Fixed to a motorcycle's brake pedal lever, this small part gives the return spring and the brake light switch's spring something to pull on, on the far side of the footrest hanger. Its datum is midway between two M4 threads in the lever's inboard face, 11 mm apart along the lever; the hanger fills 7 to 19 mm inboard and reaches up to 8.5 mm below the datum; the return spring, of 1.6 mm wire, hooks on 13 mm below and 29 mm inboard and pulls up with as much as 66 N; the switch's fine spring hooks on 3 mm below and 39 mm inboard. The tab moves with the pedal in rain and dirt, and 300 are needed a year.

The hanger is in the way, so the tab goes under it: down the lever's face, inboard beneath the hanger, then up again. Two bends in stainless 304 sheet do this, laser cut and left uncoated.

The foot is 21 mm wide for its two 4.5 mm holes. The leg passes 11 mm below the datum, clear of the hanger, and the gap grows as the pedal goes down. The spring bends the foot most: 66 N x 28 mm = 1.8 Nm, or about 180 MPa across the two screw holes, where 12 x 2.28 mm is left, against a yield above 200. Further out the moment falls, so the leg tapers to 10 mm.

A 4.5 mm hole leaves a 2.5 mm web at the leg's edge, and the return spring's hook lies round it. The upturned lip has a 2.5 mm hole for the switch's spring. Both bends have an inner radius of one thickness.

CAD program (FreeCAD, mm):

```python
"""Spring tab. From the brief's datum, x points down and z inboard. Screwed to the brake lever at z = 0, it reaches under the hanger and turns up."""

import FreeCAD as App
import Part
from FreeCAD import Vector

M4_CLEAR = 4.5
HANGER_T = 12
RELIEF_DEPTH = 1
SHIM_T = 1
END_FLOAT = 0.2
HUB_T = 15.3
LEVER_T = 8.3
TAB_PITCH = 11
LEVER_OUT = HANGER_T - RELIEF_DEPTH + SHIM_T + END_FLOAT / 2
LEVER_FACE = LEVER_OUT + HUB_T
ARM_BACK = LEVER_FACE - LEVER_T
HOOK_HOLE_D, HOOK_WEB = 4.5, 2.5  # the pedal spring's hook lies round this web
SPRING_IN = 10
TAB_T, TAB_W, TAB_END_W, TAB_CORNER_R, TAB_TAPER = 2.28, 21, 10, 3, (7, 24)
TAB_TOP, TAB_UNDER, TAB_REACH = -6, 11, 38  # it passes under the hanger
TAB_LIP, TAB_HOLE_X, TAB_HOLE_D = -1, 3, 2.5  # the upturned lip takes the brake light switch's spring
TAB_HOOK = Vector(TAB_UNDER + TAB_T, (TAB_END_W - HOOK_WEB) / 2, ARM_BACK + SPRING_IN)


def hook_hole(hook):
    """The middle of the hole beside the web at hook."""
    return hook - Vector(0, (HOOK_WEB + HOOK_HOLE_D) / 2, 0)


under, reach = TAB_UNDER + TAB_T, TAB_REACH + TAB_T
bend = TAB_UNDER - TAB_T  # the bends, of inner radius TAB_T, start at this x
edge = [(TAB_W / 2, 0), (TAB_W / 2, TAB_TAPER[0]), (TAB_END_W / 2, TAB_TAPER[1]), (TAB_END_W / 2, reach)]


def point(x, z):
    """A point of the sheet's profile."""
    return Vector(x, -TAB_W / 2, z)


def line(start, end):
    """A straight edge of the sheet's profile."""
    return Part.LineSegment(point(*start), point(*end)).toShape()


def arc(start, end, z, radius):
    """A quarter bend of the sheet's profile, centred at height z."""
    side = 1 if z > reach / 2 else -1
    d = radius * 0.5 ** 0.5
    return Part.Arc(point(*start), point(bend + d, z + side * d), point(*end)).toShape()


low, high = 2 * TAB_T, reach - 2 * TAB_T  # heights of the bends' centres
profile = Part.Wire([
    line((TAB_TOP, 0), (bend, 0)),
    arc((bend, 0), (under, low), low, 2 * TAB_T),
    line((under, low), (under, high)),
    arc((under, high), (bend, reach), high, 2 * TAB_T),
    line((bend, reach), (TAB_LIP, reach)),
    line((TAB_LIP, reach), (TAB_LIP, TAB_REACH)),
    line((TAB_LIP, TAB_REACH), (bend, TAB_REACH)),
    arc((bend, TAB_REACH), (TAB_UNDER, high), high, TAB_T),
    line((TAB_UNDER, high), (TAB_UNDER, low)),
    arc((TAB_UNDER, low), (bend, TAB_T), low, TAB_T),
    line((bend, TAB_T), (TAB_TOP, TAB_T)),
    line((TAB_TOP, TAB_T), (TAB_TOP, 0)),
])
sheet = Part.Face(profile).extrude(Vector(0, TAB_W, 0))

corners = [Vector(-under, y, z) for y, z in edge + [(-y, z) for y, z in reversed(edge)]]
outline = Part.Face(Part.makePolygon(corners + corners[:1])).extrude(Vector(3 * under, 0, 0))

tab = sheet.common(outline).removeSplitter()
tab = tab.makeFillet(
    TAB_CORNER_R,
    [e for e in tab.Edges if e.CenterOfMass.x < 0 and abs(e.tangentAt(e.FirstParameter).z) > 0.999],
)

screw_holes = [
    Part.makeCylinder(M4_CLEAR / 2, 2 * TAB_T, Vector(0, y, 0))
    for y in (TAB_PITCH / 2, -TAB_PITCH / 2)
]
lip_hole = Part.makeCylinder(TAB_HOLE_D / 2, 3 * TAB_T, Vector(TAB_HOLE_X, 0, TAB_REACH - TAB_T))
spring_hole = Part.makeCylinder(HOOK_HOLE_D / 2, 2 * TAB_T, hook_hole(TAB_HOOK), Vector(-1, 0, 0))

result = tab.cut(screw_holes + [lip_hole, spring_hole])
Part.show(result)
```
